- Rear half of a robot gripper's body; the front half meets it at y = 0. Datum: centre of the mounting face, x sideways, y back, z up.
- Upright worm on x = y = 0, 14.8 mm across, entering from below. Bearings: 17 × 9 from z 73, 15 × 5 from z 37.2. Thrust 1.2 kN upwards.
- Crank axles at x ±30.6, z 54.9, in 8 mm bushes with 12 × 1 flanges. Cranks are 8 thick; their gear sectors, 10 wide, sweep a 25.2 radius towards the worm.
- Finger links pivot at x ±12.7, z 61.4, in 7 mm bushes with 1 mm flanges. Their forks straddle the body with a 25.2 gap.
- Motor cup, 42 across, on y 14.4, up to z 30. Above it a pinion on the same axis, 5.8 across and up to z 34.1, drives a spur wheel on the worm, 24.6 across.
- Palm plate, 30 wide, at z 86.5.
- Bottom cover, from z 0 to 3 under the body, on M2.5 screws at x ±31, y 7.
- M5 × 35 screws at x ±27, y 16.6 clamp it through that cover to a 75 mm coupling, entering the coupling by 6.
- Indoors, IP40. 1,500 a year.

The worm's thrust decides this part. Bearings held in two half-bores would load the seam, so two blocks reach 9.8 mm over the split, past the top bearing's 8.5 mm radius, and both seats are whole bores in one piece. The lower bore, 15.02 mm, runs right through, so the 14.8 mm worm passes it. The upper one opens to 17.02 mm and leaves a 1 mm shoulder. A circlip groove above takes the upward thrust: about 21 mm² of groove face, so near 60 MPa.

I mill it from 6061-T6 and anodise it black; casting would still leave every bore to machine. The body half is 11.5 mm thick, which leaves the forks room for bush flanges and 0.1 mm of play a side. The gear room runs 0.4 mm from the crank hubs, to keep out the 1 mm wire of the IP40 test. The M5 heads seat at z 29, in 9.5 mm counterbores, which leave about 1 mm of wall to the base's rim at the seat.

CAD program (FreeCAD, mm):

```python
"""Back housing."""

import math
import FreeCAD as App
import Part
from FreeCAD import Vector


def polar(length, angle):
    return Vector(length * math.cos(math.radians(angle)), 0, length * math.sin(math.radians(angle)))


def heading(way):
    return math.degrees(math.atan2(way.z, way.x))


LIGHT_PRESS = 0.02
SLIP = 0.02  # reamed or bored over a pin or an outer ring that is pushed in by hand
PLAY = 0.05  # running and locating fits
SIDE_PLAY = 0.1  # beside each bush's flange
LEAD_IN = 0.3
PITCH = {2: 0.4, 2.5: 0.45, 3: 0.5, 4: 0.7}
CLEARANCE = {2: 2.2, 2.5: 2.7, 3: 3.4, 4: 4.5, 5: 5.5}
OPENING, PAD_OFFSET = 85, 7.4  # the pad's face lies this far inside the finger link's outer pivot
LONG_BAR, SHORT_BAR, SHORT_SLOPE = 57.15, 19.05, -20
OPEN_STOP = -1  # here both cranks' tails meet the housing
E = Vector(12.7, 0, 61.4)
INNER_ANGLE = math.degrees(math.acos((OPENING / 2 + PAD_OFFSET - E.x) / LONG_BAR))
STROKE = math.degrees(math.acos((PAD_OFFSET - E.x) / LONG_BAR)) - INNER_ANGLE
A = E + polar(SHORT_BAR, SHORT_SLOPE)
BASE_D = 75
BASE_TOP = 36.5
SPIGOT_H = 3
BODY_HALF, BODY_TOP, BULGE_R, BLEND_R = 11.5, 90.3, 12, 6
CROWN_X, WAIST_Z, SEAM = 13.4, 42, 0.25
PALM_W = 30
PALM_T = 3.8
PALM_Z = BODY_TOP - PALM_T
PALM_SCREWS = [(x, y) for y in (-5.5, 5.5) for x in (-11, 11)]
MOUNT_HOLES = [(x, 16.6) for x in (-27, 27)]  # M5 x 35 into the ISO 9409-1-50-4-M6 coupling
MOUNT_SINK_D, MOUNT_SEAT_Z = 9.5, 29  # 10 across would leave only 0.8 mm to the base's rim
CASE_SCREWS = [(side * x, z) for x, z in ((31.7, 38), (19, 80)) for side in (-1, 1)]
CASE_SINK_D = 8
CASE_SEAT_Y = 7.2
CASE_DOWELS, DOWEL_D, DOWEL_HOLE = [(-26, 72.5), (26, 72.5)], 3, 5.5
ROOM_HALF, ROOM_CORNER, HUB_GAP = 4.5, 2.6, 0.4
RIM_ROOM_HALF, RIM_ROOM_R, SECTOR_ROOM_R, OVERRUN = 5.5, 16.5, 25.6, 3  # for the sectors' rims, and degrees to spare when the jaws are shut
SLOT_TOP = Vector(29.5, 0, 80)  # the crank's slot runs out through the flank towards here
CHANNEL_HALF, CHANNEL_Z = 8, (42.2, 71)
FLANGE_ROOM_D, AXLE_BORE_Y, STUB_BORE_Y = 12.6, 10.3, 7.2
BAY_TOP, PILOT_TOP = 28, 30
GEAR_ROOM_R, PINION_ROOM_R, GEAR_ROOM_TOP = 13.2, 4.5, 34.7
BLOCK_H, BLOCKS = 9.8, ((21, GEAR_ROOM_TOP, CHANNEL_Z[0]), (28, CHANNEL_Z[1], BODY_TOP))  # height over the split face; width, from and to
COVER_SCREWS = [(x, 7) for x in (-31, 31)]
PALM_THREAD = 7
COVER_THREAD = 6
BUSH_6 = (6, 8, 6, 12, 1, 0.28)
BUSH_5 = (5, 7, 5, 11, 1, 0.22)
BEARING_30_6 = (6, 17, 9, 9.2)
BEARING_696 = (6, 15, 5, 8.9)
TOP_BEARING_Z = 73
CLIP_T = 1
CLIP_GROOVE_D = 17.8
CLIP_GROOVE_W = 1.1
CLIP_Z = TOP_BEARING_Z + BEARING_30_6[2] + PLAY
CLIP_GROOVE_Z = CLIP_Z + CLIP_T - CLIP_GROOVE_W
WHOLE_TEETH = 60
TOOTH_ANGLE = 360 / WHOLE_TEETH
SECTOR_ANGLE = 180 - 4 * TOOTH_ANGLE  # the way that the crank's tail points
TAIL_ANGLE = 37
SWING = (SECTOR_ANGLE + OPEN_STOP - TAIL_ANGLE, SECTOR_ANGLE + STROKE + TAIL_ANGLE + OVERRUN)
SPUR_MODULE = 0.4
PINION_TEETH = 12
WHEEL_TEETH = 60
MOTOR_Y = SPUR_MODULE * (PINION_TEETH + WHEEL_TEETH) / 2
CUP_D = 42
CRANK_T = 8
HUB_R = 10
X, Y, Z = Vector(1, 0, 0), Vector(0, 1, 0), Vector(0, 0, 1)


def wrap(*nodes):
    """An outline, anticlockwise through (point, radius): round a circle there, or for a negative radius a corner there that is rounded."""
    points, radii = [p for p, _ in nodes], [max(r, 0) for _, r in nodes]
    runs = []
    for k in range(len(nodes)):
        p, q, r, s = points[k - 1], points[k], radii[k - 1], radii[k]
        out = heading(q - p) - math.degrees(math.acos((r - s) / (q - p).Length))
        runs.append([p + polar(r, out), q + polar(s, out), out + 90])
    for k, (_, r) in enumerate(nodes):
        before, after = runs[k], runs[(k + 1) % len(nodes)]
        if r < 0:
            cut = -r * abs(math.tan(math.radians(after[2] - before[2]) / 2))
            before[1], after[0] = before[1] - polar(cut, before[2]), after[0] + polar(cut, after[2])
    edges = []
    for k, (start, end, way) in enumerate(runs):
        edges.append(Part.LineSegment(start, end).toShape())
        if nodes[k][1]:
            following = runs[(k + 1) % len(nodes)][0]
            chord = following - end
            half_turn = (heading(chord) - way + 180) % 360 - 180
            reach = chord.Length / (2 * math.cos(math.radians(half_turn / 2)))
            middle = end + polar(reach, way + half_turn / 2)
            edges.append(Part.Arc(end, middle, following).toShape())
    return Part.Face(Part.Wire(edges))


def arc(centre, r, start, end):
    return Part.Arc(centre + polar(r, start), centre + polar(r, (start + end) / 2), centre + polar(r, end)).toShape()


def rounded(prism, corners=None):
    """Round a prism's edges along y: all of them, or those at the given corners."""
    middle = prism.CenterOfMass.y
    edges = [e for e in prism.Edges if abs(e.CenterOfMass.y - middle) < 0.01]
    if corners:
        edges = [e for e in edges
                 if any(math.hypot(e.CenterOfMass.x - c.x, e.CenterOfMass.z - c.z) < 0.01 for c in corners)]
    return prism.makeFillet(ROOM_CORNER, edges)


def bore(d, depth, start, way):
    """A hole with a lead-in."""
    mouth = d / 2 + LEAD_IN
    return Part.makeCylinder(d / 2, depth, start, way).fuse(Part.makeCone(mouth, 0, mouth, start, way))


def drilled_depth(size, depth):
    return depth + 2 * PITCH[size]


def tapped(size, depth, start, way):
    """A blind thread and its core hole."""
    thread = Part.makeCylinder(size / 2, depth, start, way)
    return thread.fuse(Part.makeCylinder((size - PITCH[size]) / 2, drilled_depth(size, depth), start, way))


def housing_outline():
    """Half the front view, from the centre line out."""
    return wrap((Vector(0, 0, SPIGOT_H), 0), (Vector(BASE_D / 2, 0, SPIGOT_H), 0),
                (Vector(BASE_D / 2, 0, WAIST_Z), -BULGE_R), (A, BULGE_R),
                (Vector(CROWN_X, 0, BODY_TOP - BULGE_R), BULGE_R), (Vector(0, 0, BODY_TOP), 0))


def housing_skin():
    """The back half's outside: the round base flows over a shoulder into the flat body."""
    skin = housing_outline().revolve(Vector(0, 0, 0), Z, 180)
    waste = Part.makeBox(2 * BASE_D, BASE_D, 2 * BODY_TOP, Vector(-BASE_D, BODY_HALF, BASE_TOP))
    waste = waste.makeFillet(BLEND_R, [e for e in waste.Edges if abs(e.CenterOfMass.y - BODY_HALF) < 0.01
                                       and abs(e.CenterOfMass.z - BASE_TOP) < 0.01])
    skin = skin.cut(waste).removeSplitter()
    flat = [f for f in skin.Faces if f.CenterOfMass.z > BASE_TOP - 0.01 and f.CenterOfMass.y > BODY_HALF - 0.01]
    rim = [e for f in flat for e in f.Edges if sum(e.isSame(other) for g in flat for other in g.Edges) == 1]
    return skin.makeFillet(BLEND_R, rim)


def gear_room():
    """Room for one sector's swing and the crank hub, with the slot that the crank leaves by."""
    (high, low), reach = SWING, HUB_R + HUB_GAP
    # The slot's upper side starts on the hub's circle
    inner = Vector(3, 0, 0)
    way = (SLOT_TOP - A - inner).normalize()
    along = inner.dot(way)
    slot_end = A + inner + way * (math.sqrt(along**2 - inner.Length**2 + reach**2) - along)
    slot = Part.makePolygon([A + polar(reach, 270), Vector(BASE_D, 0, A.z - reach), Vector(BASE_D, 0, SLOT_TOP.z),
                             SLOT_TOP, slot_end])
    outline = Part.Wire([
        Part.LineSegment(A + polar(reach, high), A + polar(SECTOR_ROOM_R, high)).toShape(),
        arc(A, SECTOR_ROOM_R, high, low),
        Part.LineSegment(A + polar(SECTOR_ROOM_R, low), A + polar(reach, low)).toShape(),
        arc(A, reach, low, 270),
        *slot.Edges,
        arc(A, reach, heading(slot_end - A), high),
    ])
    # It also passes through the bearing blocks
    front = 2 * BLOCK_H
    room = Part.Face(outline).translated(Vector(0, -front, 0)).extrude(Vector(0, front + ROOM_HALF, 0))
    return rounded(room, [A + polar(r, a) for r in (SECTOR_ROOM_R, reach) for a in (low, high)])


def rim_room():
    """The sectors' rims are wider than the cranks."""
    high, low = SWING
    outline = Part.Wire([
        arc(A, SECTOR_ROOM_R, high, low),
        Part.LineSegment(A + polar(SECTOR_ROOM_R, low), A + polar(RIM_ROOM_R, low)).toShape(),
        arc(A, RIM_ROOM_R, low, high),
        Part.LineSegment(A + polar(RIM_ROOM_R, high), A + polar(SECTOR_ROOM_R, high)).toShape(),
    ])
    return rounded(Part.Face(outline).extrude(Vector(0, RIM_ROOM_HALF, 0)))


def bearing_blocks():
    return [rounded(Part.makeBox(width, BLOCK_H, high - low, Vector(-width / 2, -BLOCK_H, low)))
            for width, low, high in BLOCKS]


def worm_channel():
    low, high = CHANNEL_Z
    return rounded(Part.makeBox(2 * CHANNEL_HALF, CHANNEL_HALF, high - low, Vector(-CHANNEL_HALF, 0, low)))


def motor_room(half, top):
    """Room from the split face to round the motor's axis."""
    sides = Part.makePolygon([Vector(-half, MOTOR_Y, 0), Vector(-half, 0, 0), Vector(half, 0, 0), Vector(half, MOTOR_Y, 0)])
    end = Part.Arc(Vector(half, MOTOR_Y, 0), Vector(0, MOTOR_Y + half, 0), Vector(-half, MOTOR_Y, 0)).toShape()
    return Part.Face(Part.Wire([*sides.Edges, end])).extrude(Vector(0, 0, top))


back = housing_skin()
back = back.makeChamfer(SEAM, [e for e in back.Edges if abs(e.CenterOfMass.y) < 0.01 and e.CenterOfMass.z > SPIGOT_H + 1])
back = back.multiFuse(bearing_blocks()).removeSplitter()

cuts = [Part.makeBox(PALM_W + 2 * PLAY, BASE_D, 2 * PALM_T, Vector(-PALM_W / 2 - PLAY, -BASE_D / 2, PALM_Z))]
for room in (gear_room(), rim_room()):
    cuts += [room, room.mirror(Vector(0, 0, 0), X)]
cuts.append(Part.makeBox(2 * E.x, ROOM_HALF, CHANNEL_Z[1] - CHANNEL_Z[0], Vector(-E.x, 0, CHANNEL_Z[0])))
cuts.append(worm_channel())

flange_y = CRANK_T / 2 + SIDE_PLAY + BUSH_6[4]
for side in (-1, 1):
    cuts.append(Part.makeCylinder(FLANGE_ROOM_D / 2, flange_y, Vector(side * A.x, 0, A.z), Y))
    cuts.append(bore(BUSH_6[1], AXLE_BORE_Y - flange_y, Vector(side * A.x, flange_y, A.z), Y))
    cuts.append(bore(BUSH_5[1], BODY_HALF - STUB_BORE_Y, Vector(side * E.x, BODY_HALF, E.z), -Y))
for x, z in CASE_DOWELS:
    cuts.append(bore(DOWEL_D - LIGHT_PRESS, DOWEL_HOLE, Vector(x, 0, z), Y))

# Motor bay, spur gears' room and the cup's pilot
pilot_r = (CUP_D + PLAY) / 2
cuts.append(motor_room(pilot_r, BAY_TOP))
cuts.append(Part.makeCylinder(GEAR_ROOM_R, GEAR_ROOM_TOP))
cuts.append(motor_room(PINION_ROOM_R, GEAR_ROOM_TOP))
cuts.append(Part.makeCylinder(pilot_r, PILOT_TOP - BAY_TOP, Vector(0, MOTOR_Y, BAY_TOP)))

for x, y in MOUNT_HOLES:
    cuts.append(Part.makeCylinder(CLEARANCE[5] / 2, MOUNT_SEAT_Z, Vector(x, y, 0)))
    cuts.append(Part.makeCylinder(MOUNT_SINK_D / 2, MOUNT_SEAT_Z, Vector(x, y, MOUNT_SEAT_Z)))
for x, y in COVER_SCREWS:
    cuts.append(tapped(2.5, COVER_THREAD, Vector(x, y, SPIGOT_H), Z))

for x, z in CASE_SCREWS:
    cuts.append(Part.makeCylinder(CASE_SINK_D / 2, BASE_D / 2, Vector(x, CASE_SEAT_Y, z), Y))
    cuts.append(Part.makeCylinder(CLEARANCE[4] / 2, CASE_SEAT_Y, Vector(x, 0, z), Y))
cuts.append(bore(BEARING_696[1] + SLIP, PALM_Z - GEAR_ROOM_TOP, Vector(0, 0, GEAR_ROOM_TOP), Z))
cuts.append(bore(BEARING_30_6[1] + SLIP, PALM_Z - TOP_BEARING_Z, Vector(0, 0, PALM_Z), -Z))
cuts.append(Part.makeCylinder(CLIP_GROOVE_D / 2, CLIP_GROOVE_W, Vector(0, 0, CLIP_GROOVE_Z)))
for x, y in PALM_SCREWS:
    cuts.append(tapped(3, PALM_THREAD, Vector(x, y, PALM_Z), -Z))

for tool in cuts:
    back = back.cut(tool)

result = back.removeSplitter()
Part.show(result)
```
